This plate closes a small ratchet clutch worn behind the calf; 20 a year. Datum is the pulley's axis, seen from outside, X right and Y up. It carries two flanged ball bearings, 12.7 mm outside and with 2.6 mm of ring under a 13.9 mm flange that faces inward: one at (0, 0), one for the pawl's shaft at (-19.9, -10.6). The pawl's bearing pushes with 290 N, and 370 N in overload. A 2.5 mm dowel, fixed in the opposite plate 17 mm away, locates it at (-20.3, 1.8). A post with a 5.4 × 3.2 mm tenon, 1.4 mm long, stands at (-19.9, -22.6) and must not turn. Three M2.5 screws go into a spacer at (-8.5, 22.5), (-16.5, 22.5) and (-16.5, 14.5). Keep it light and sweat-proof.

The plate does little more than hold two bearings at the right distance, so its outline is a chain of rounded lobes, one round each feature, with nothing between them that is not needed.

It is milled from 7075-T6, 2.5 mm thick, nearly the depth of a bearing ring. At 370 N the pawl's seat, 2.2 mm deep behind its lead-in, sees 370 / (12.7 × 2.2) = 13 MPa. The seats are 12.69 mm for a light press, with 1.9 mm of wall at the thinnest, where the hollow between the post's lobe and the pulley's passes the pawl's seat.

Seats and dowel hole are reamed in one set-up from the inner face, which keeps the centres true. The dowel hole is 2.53 mm, a slip fit, so the plate comes off for service. The post's socket is blind, 1.5 mm deep, with 0.05 mm of play all round. The screw holes are 2.9 mm.

Bare 7075 pits in sweat, so the milled plate is anodised, 10 µm thick, and sealed. The seats and the dowel hole are plugged meanwhile, so that they keep their size: the layer would take about 0.01 mm off each diameter, and double the bearings' press. These bores stay bare, so the bearings' rings cover the seats, and the dowel hole gets a film of grease whenever the plate is fitted.

The part in build123d (millimetres):

```python
"""Outer plate."""

from math import cos, radians, sin, sqrt
from build123d import *

LEAD_IN = 0.3
M25_CLEAR = 2.9
PLATE_T = 2.5
PAWL_CENTRES, PAWL_BEARING = 22.5, 208  # distance and direction from the pulley
PAWL_AT = (PAWL_CENTRES * cos(radians(PAWL_BEARING)), PAWL_CENTRES * sin(radians(PAWL_BEARING)))
POST_AT = (PAWL_AT[0], PAWL_AT[1] - 12)
STOP_AT = (-20.3, 1.8)
STOP_SLIP_D = 2.53
PLATE_SCREWS = [(-8.5, 22.5), (-16.5, 22.5), (-16.5, 14.5)]
SCREW_LOBE_R = 4.2
BEARING_D = 12.7
BEARING_SEAT_D = BEARING_D - 0.01
TENON_W = 5.4
TENON_H = 3.2
TENON_R = 1.3
TENON_DEPTH = 1.5
TENON_PLAY = 0.05


def lobed(lobes):
    """An outline round circles (centre, radius, radius of the hollow that leads to the next), counterclockwise."""
    hollows = []
    for (a, ra, blend), (b, rb, _) in zip(lobes, lobes[1:] + lobes[:1]):
        a, b = Vector(a), Vector(b)
        span = (b - a).length
        along = ((ra + blend) ** 2 - (rb + blend) ** 2 + span**2) / (2 * span)
        way = (b - a) / span
        centre = a + way * along + Vector(way.Y, -way.X) * sqrt((ra + blend) ** 2 - along**2)
        hollows.append((a + (centre - a).normalized() * ra, b + (centre - b).normalized() * rb, centre, blend))
    with BuildSketch() as outline:
        with BuildLine():
            for (start, end, centre, blend), (following, *_) in zip(hollows, hollows[1:] + hollows[:1]):
                hollow = ThreePointArc(start, centre + ((start + end) / 2 - centre).normalized() * blend, end)
                TangentArc(end, following, tangent=hollow % 1)
        make_face()
    return outline.sketch


STOP_LOBE, PAWL_LOBE, POST_LOBE, MAIN_LOBE = (STOP_AT, 4), (PAWL_AT, 8.8), (POST_AT, 5.5), ((0, 0), 9)
LOWER_LOBES = [(*STOP_LOBE, 10), (*PAWL_LOBE, 4), (*POST_LOBE, 12), (*MAIN_LOBE, 8)]


def outer_plate_outline():
    first, second, third = PLATE_SCREWS
    return lobed([(first, SCREW_LOBE_R, 1.6), (second, SCREW_LOBE_R, 1.6), (third, SCREW_LOBE_R, 6), *LOWER_LOBES])


def tenon_outline(grow=0):
    with BuildSketch() as outline:
        RectangleRounded(TENON_W + 2 * grow, TENON_H + 2 * grow, TENON_R + grow)
    return outline.sketch


# Anodised 0.01 thick and sealed; the bearing seats and the dowel hole are plugged, and stay as reamed
outline, mortise = outer_plate_outline(), tenon_outline(TENON_PLAY)
with BuildPart() as plate:
    extrude(outline, amount=PLATE_T)
    extrude(Pos(POST_AT) * mortise, amount=TENON_DEPTH, mode=Mode.SUBTRACT)
    with Locations(*[Plane(at, z_dir=(0, 0, -1)) for at in ((0, 0), PAWL_AT)]):
        CounterSinkHole(BEARING_SEAT_D / 2, BEARING_SEAT_D / 2 + LEAD_IN, PLATE_T, 90)
    with Locations(Plane(STOP_AT, z_dir=(0, 0, -1))):
        CounterSinkHole(STOP_SLIP_D / 2, STOP_SLIP_D / 2 + LEAD_IN, PLATE_T, 90)
    with Locations(*PLATE_SCREWS):
        Hole(M25_CLEAR / 2)

result = plate.part
```
